A lamp on a small ball head has to hang below a horizontal arm. Design the piece between them.

The arm's side face is 38.1 mm high. A slot for 5/16 screws runs along its middle, which is the datum. The slot is 12 mm deep, its T-nut ends 10.5 mm deep, and the screw we stock is 17.5 mm long under the head. The ball head's base is round, 28 mm across, and sits 44 mm below the datum on the side away from the arm. It is tapped 1/4-20, 8 mm deep, for a screw 12.7 mm long that comes from the arm's side.

Lamp and ball head weigh about 0.3 kg. While aiming, a user may push down with 20 N at 70 mm from the piece. The lamp's sideways position along the arm stays adjustable. Dry room, 5 a year.

Two holes 44 mm apart in one plane make this a flat strip, laser-cut from 6061-T6 with no further machining.

The two screws set the thickness. At 6.35 mm, the slot screw reaches 17.5 − 6.35 = 11.15 mm: past the nut's end at 10.5 mm and short of the slot's floor at 12 mm. The ball head's screw enters 6.35 mm of its 8 mm thread.

The strip is 25.4 mm wide. The weakest section is at the 8.8 mm upper hole, where 16.6 mm of width remains. The push of 20 N and the 3 N that lamp and ball head weigh, both taken at 70 mm, make 1,610 N·mm, and the section modulus is 16.6 × 6.35²/6 = 112 mm³, so the stress is 14 MPa.

The top end is level with the arm's top. The strip is 82.5 mm long and runs 19 mm past the lower, 6.8 mm hole, so it backs the full height of the ball head's base. Corners have a 6 mm radius.

The model, in CadQuery:

```python
"""Lamp hanger."""

import cadquery as cq

CELL = 38.1
CLEAR_1_4 = 6.8
CLEAR_5_16 = 8.8
PLATE_T = 6.35
HANGER_W = 25.4
HANGER_L = 82.5
HANGER_DROP = 44


hanger = (
    cq.Workplane("XY")
    .center(0, CELL / 2 - HANGER_L / 2)
    .rect(HANGER_W, HANGER_L)
    .extrude(PLATE_T)
    .edges("|Z")
    .fillet(6)
)
hanger = hanger.cut(cq.Workplane("XY").circle(CLEAR_5_16 / 2).extrude(PLATE_T))
hanger = hanger.cut(
    cq.Workplane("XY")
    .center(0, -HANGER_DROP)
    .circle(CLEAR_1_4 / 2)
    .extrude(PLATE_T)
)

result = hanger
```
